A small air press has two upright steel side plates, each 20 mm thick, with their inner faces 150 mm apart. They are joined at the bottom and top. Design the member that joins them at the back, about half-way up, so that they stay parallel and cannot lean sideways.

Use the punch's axis and the table as datums. The side plates end 155 mm behind the axis. The moving ram reaches 90 mm behind it. The plates have pairs of 9 mm holes 132 mm behind the axis, at heights of 190 and 250 mm. The press pushes with 1.4 kN, midway between the plates, so the member takes no direct share of that. One per machine, 12 a year, indoors.

What counts here is an exact length and square ends, because they set the gap between the plates. I mill a block of S235 to 150 mm, with both ends faced.

It is 100 mm high, so each end bears on the plate above and below both screws. Those sit 60 mm apart, which lets the joint resist leaning instead of acting as a pivot. The thickness is 16 mm, leaving 4 mm of steel on each side of an M8 thread. Centred on the holes, the block occupies 124 to 140 mm behind the punch. That is 34 mm clear of the ram and inside the plates' rear edge.

Each end has two M8 threads, 18 mm deep. The screws pull the side plates straight onto the faced ends, with no loose spacers to line up.

CAD program (OpenSCAD, mm):

```openscad
/* Press tie. The origin is the block's middle, 132 mm behind the punch's axis and 220 mm above the table; x runs from plate to plate, y up and z to the rear. */

$fn = 96;
eps = 0.01;

// M8
PITCH = 1.25;
TAP_DRILL = 6.8;

PRESS_GAP = 150;
TIE_T = 16;
TIE_H = 100;
TIE_SCREWS = [-30, 30];

module hole(d, depth) {
    translate([0, 0, -depth])
        cylinder(d = d, h = depth + eps);
}

// Blind, drilled three pitches deeper than the thread.
module tapped_hole(m, depth) {
    hole(m, depth);
    hole(TAP_DRILL, depth + 3 * PITCH);
}

module press_tie() {
    difference() {
        cube([PRESS_GAP, TIE_H, TIE_T], center = true);
        for (side = [-1, 1], y = TIE_SCREWS)
            translate([side * PRESS_GAP / 2, y, 0])
                rotate([0, side * 90, 0])
                    tapped_hole(8, 18);
    }
}

press_tie();
```
